A small toothed pulley runs on an upright shaft at up to 400 rpm, so its belt tends to sink and wander. Design the ring that closes each end of the teeth and keeps the belt on.

The pulley is aluminium. Beyond each end of its teeth it has a round seat, 26.07 mm in diameter and 2 mm long. The teeth are 17 mm long and measure 30.7 mm over the tips. The belt is 15 mm wide, and its back runs at 34.1 mm diameter. The ring must stay put without screws and must not fray the belt's edge.

The load is the belt's 40 g and its light sideways push, in both directions of rotation. Lint is present. Each machine has two rings, which makes 400 a year.

With no screws allowed and a round seat available, the ring is a press fit: bore 26 mm on 26.07 mm. If the pulley did not yield at all, the ring would see 0.07/26 x 69,000 = 186 N/mm², which aluminium 6061-T6 takes. The same metal on both sides also keeps the fit when the drive warms up.

The outside is 37 mm, so the rim stands 1.45 mm above the belt's back and the belt cannot climb over it. The thickness of 2 mm fills the seat.

The face toward the belt is flat up to 32 mm diameter, which covers the ends of the teeth. From there it slopes away by 0.6 mm to the rim and leads a wandering belt back in instead of cutting its edge. A 0.3 mm chamfer at the bore helps the ring start on its seat.

Each ring is turned on the end of a bar and parted off.

CAD program (FreeCAD, mm):

```python
"""Pulley flange."""

import FreeCAD as App
import Part
from FreeCAD import Vector

FLANGE_SEAT_D = 26
FLANGE_D = 37
FLANGE_T = 2


def turned(corners):
    """The half section (radius, z) of a round piece."""
    points = [Vector(u, 0, v) for u, v in corners]
    return Part.Face(Part.makePolygon(points + points[:1]))


bore, r = FLANGE_SEAT_D / 2, FLANGE_D / 2
section = turned([(bore, 0.3), (bore + 0.3, 0), (r - 2.5, 0), (r, 0.6), (r, FLANGE_T), (bore, FLANGE_T)])

result = section.revolve(Vector(0, 0, 0), Vector(0, 0, 1), 360)
Part.show(result)
```
